- Two of these, 140 mm apart in height, hold a pair of upright grips on the back of a walking exoskeleton. A therapist steadies the patient by them, and staff lift the empty robot.
- Datum: the back frame's rear face and its middle line.
- Frame: two M5 threads, 15 mm deep, 12 mm either side of the middle.
- Grips: 22 mm bars with M6 threads in their ends, 76 behind the face and 66 either side of the middle. They run from one bracket to the other.
- A cover stands 16 behind the frame's face. At each bracket it has an opening 48.8 wide and 12.8 high; whatever is wider must stay behind the cover.
- The upper bracket also carries a holder for a hand controller, on two M4 screws 30 behind the face and 32 either side.
- Load: the robot's 29 kg, 285 N in all, hung from the grips.
- 200 a year, both alike.

Lifting bends each bracket by 285 / 2 x 0.076 = 11 N m at the frame. Across a foot 48 mm wide and 12 thick that is about 9 MPa, so strength doesn't set the thickness. The screws do: they run lengthwise through the plate, and a 5.5 mm hole leaves 3.25 mm of metal above and below it.

The foot passes the cover, and the arms spread 21 mm behind the frame's face, 5 clear of the cover. Between the arms the rear edge dips to 32 mm from the face, so that M5 x 45 screws reach 13 mm into the frame.

Bars and brackets form a closed frame, which takes some of the bending off the feet. Without that help the screws hold the 11 N m over the 6 mm from their middle to the foot's edge: 11 / 0.006 = 1.8 kN of pull for each bracket, 0.9 kN a screw. An M5 screw of class 8.8, fully tightened, clamps with about 6 kN, so the foot stays shut.

A 15 mm wide slot lightens each arm. Both brackets get the M4 threads, so there is one part to make. It is milled from 6061-T6 plate, its long holes drilled in a jig, then tumbled and anodised.

The model, in build123d:

```python
"""Handle bracket. X points forward and Z up; the frame's rear face lies at X = -152, its middle line at Y = 0, the plate's middle at Z = 0."""

import math
from build123d import *

CLEARANCE = {2.5: 2.9, 3: 3.4, 4: 4.5, 5: 5.5, 6: 6.6, 8: 9}
FRAME_BACK = -152
HANDLE_T = 12
HANDLE = (-228, 66)
HANDLE_SCREW_Y, HANDLE_ROOT, HANDLE_FOOT = 12, -184, 24
CRADLE_SCREWS = [(-182, -32), (-182, 32)]
X, Y, Z = Vector(1, 0, 0), Vector(0, 1, 0), Vector(0, 0, 1)
SKETCH_PLANES = {"x": (Plane.YZ, 1), "y": (Plane.XZ, -1), "z": (Plane.XY, 1)}


def outline(*corners):
    """A sketch through corners (u, v) or (u, v, radius)."""
    points, runs = [Vector(c[0], c[1]) for c in corners], []
    for i, corner in enumerate(corners):
        here = points[i]
        back, on = (points[i - 1] - here).normalized(), (points[(i + 1) % len(points)] - here).normalized()
        if len(corner) == 2:
            runs.append([here])
            continue
        half = math.radians(back.get_angle(on)) / 2
        reach = corner[2] / math.tan(half)
        runs.append([here + back * reach, here + (back + on).normalized() * corner[2] * (1 / math.sin(half) - 1), here + on * reach])
    edges = []
    for run, after in zip(runs, runs[1:] + runs[:1]):
        if len(run) == 3:
            edges.append(Edge.make_three_point_arc(*run))
        if (after[0] - run[-1]).length > 1e-6:
            edges.append(Edge.make_line(run[-1], after[0]))
    face = Face(Wire(edges))
    return face if face.normal_at().Z > 0 else -face


def rect(u0, v0, u1, v1, r=0):
    return outline(*[(u, v, r) if r else (u, v) for u, v in ((u0, v0), (u1, v0), (u1, v1), (u0, v1))])


def symmetric(*half):
    """A sketch from the corners on one side of v = 0."""
    return outline(*half, *[(c[0], -c[1], *c[2:]) for c in half[::-1]])


def slot(a, b, width):
    run = Vector(*b) - Vector(*a)
    return Pos(*a) * Rot(0, 0, math.degrees(math.atan2(run.Y, run.X))) * rect(-width / 2, -width / 2, run.length + width / 2, width / 2, width / 2)


def pad(axis, a, b, *sketches, mode=Mode.ADD):
    """Extrudes sketches from a to b along an axis."""
    plane, sign = SKETCH_PLANES[axis]
    extrude([plane.offset(sign * a) * s for s in sketches], abs(b - a), dir=plane.z_dir * sign * math.copysign(1, b - a), mode=mode)


def pocket(axis, a, b, *sketches):
    pad(axis, a, b, *sketches, mode=Mode.SUBTRACT)


def facing(point, z_dir, x_dir=None):
    z_dir = Vector(z_dir).normalized()
    x_dir = Vector(x_dir or (Y if abs(z_dir.X) > 0.99 else X))
    return Plane(point, x_dir - z_dir * x_dir.dot(z_dir), z_dir).location


def on_z(z, points):
    return [(x, y, z) for x, y in points]


def holes(points, out, *steps):
    """Holes at points on a face that looks along out; steps are (diameter, depth) down the hole."""
    tool = Solid.revolve(Plane.XZ * outline((0, -steps[0][1]), *[(d / 2, -depth) for d, depth in steps], (0, -steps[-1][1])), 360, Axis.Z)
    add([facing(p, out) * tool for p in points], mode=Mode.SUBTRACT)


def drilled(points, out, d, depth):
    holes(points, out, (d, 0), (d, depth))


half = HANDLE_T / 2
with BuildPart() as part:
    pad("z", -half, half, symmetric((FRAME_BACK, HANDLE_FOOT), (-173, HANDLE_FOOT, 4), (-173, 40, 6), (-223, 88, 15), (-253, 62, 15), (HANDLE_ROOT, 21, 6)))
    drilled([(HANDLE[0], s * HANDLE[1], half) for s in (-1, 1)], Z, CLEARANCE[6], HANDLE_T)
    drilled(on_z(half, CRADLE_SCREWS), Z, 4, HANDLE_T)
    pocket("z", -half, half, *[slot((-195, s * 43), (-212, s * 56), 15) for s in (-1, 1)])
    drilled([(HANDLE_ROOT, s * HANDLE_SCREW_Y, 0) for s in (-1, 1)], -X, CLEARANCE[5], FRAME_BACK - HANDLE_ROOT)

result = part.part
```
